A moulded case covers the electronics on a drone's flat metal deck. This seal keeps wash water from creeping in under its rim.

Datum: the aircraft's centreline; y is measured from the aircraft's middle, negative outward.
- The rim is 2 mm thick. Its outer line runs through x ±70 at y -400, back to y -359, out to ±136, and back to y -287, where it closes straight across.
- Screw stops hold the rim 2 mm above the deck.
- The y -287 side is cut away between x ±127, from the rim up, for the cables. A 4 mm thick rubber cable seal, glued to the inside of that wall, closes the opening; its foot is level with the rim and needs the same support.
- Standoffs 4.2 mm across stand outside at (±143, -305) and (±77, -372).
- Four M4 button screws, with heads 7.6 mm across, hold the deck down at (±40, -282) and (±100, -282). They go in after the seal is glued on.
- The light plastic case must not bow between its four screws.
- 800 pieces yearly.

A light case with four screws can't press hard, so the seal must be soft. I use closed-cell foam, 3 mm thick, which the screw stops squeeze to 2 mm. A solid rubber would push back far more at that squeeze and lift the rim between the screws.

The shape follows the rim, with 1 mm to spare outside and 1.5 mm inside, so the band is 4.5 mm wide and forgives a case set down slightly off. Along the cable side it widens to 8 mm: 1 mm outside, 2 mm of rim, 4 mm of cable seal and 1 mm beyond. Between x ±120 the outer 1 mm is left off, which makes it 7 mm. Where the rim is cut away, the cable seal alone presses on the foam, which is one more reason for a soft one.

The outer edge stays 3.9 mm from the standoffs, but a straight edge along the cable side would lie only 0.2 mm from the deck's screw heads. A screw can sit 0.25 mm off in its 4.5 mm hole, so a head could pinch the foam. Between x ±120 the edge therefore steps back 1 mm, to y -287; that leaves 1.2 mm. The rim is cut away there, and the foam still reaches 2 mm past the outer face of the cable seal. A steel-rule die cuts it in one closed piece, so there is no joint in a corner for water to find.

The part in build123d (millimetres):

```python
"""Case gasket."""

import functools
from build123d import *

FOAM_T = 3
CASE = [(70, -400), (70, -359), (136, -359), (136, -287)]
CASE_WALL = 2
LEAD_SEAL = (262, 30, 4)
cache = functools.cache


def both(half):
    """A whole outline from its +x half."""
    return [*half, *[(-x, y) for x, y in reversed(half)]]


def face(points, plane=Plane.XY, inset=0):
    with BuildSketch(plane, mode=Mode.PRIVATE) as sketch:
        with BuildLine():
            Polyline(*points, close=True)
        make_face()
        if inset:
            offset(amount=-inset, kind=Kind.INTERSECTION)
    return sketch.sketch


CASE_BACK = CASE[-1][1]
GASKET_STEP_X = 120  # up to here the rear edge steps back, clear of the deck's screw heads
GASKET_OUTSIDE = both([(x + 1, y + (1 if y == CASE_BACK else -1)) for x, y in CASE] + [(GASKET_STEP_X, CASE_BACK + 1), (GASKET_STEP_X, CASE_BACK)])
GASKET_INSIDE = both([(x - 3.5, y + (-CASE_WALL - LEAD_SEAL[2] - 1 if y == CASE_BACK else 3.5)) for x, y in CASE])


@cache
def make_case_gasket():
    with BuildPart() as gasket:
        with BuildSketch():
            add(face(GASKET_OUTSIDE))
            add(face(GASKET_INSIDE), mode=Mode.SUBTRACT)
        extrude(amount=FOAM_T)
    return gasket.part


result = make_case_gasket()
```
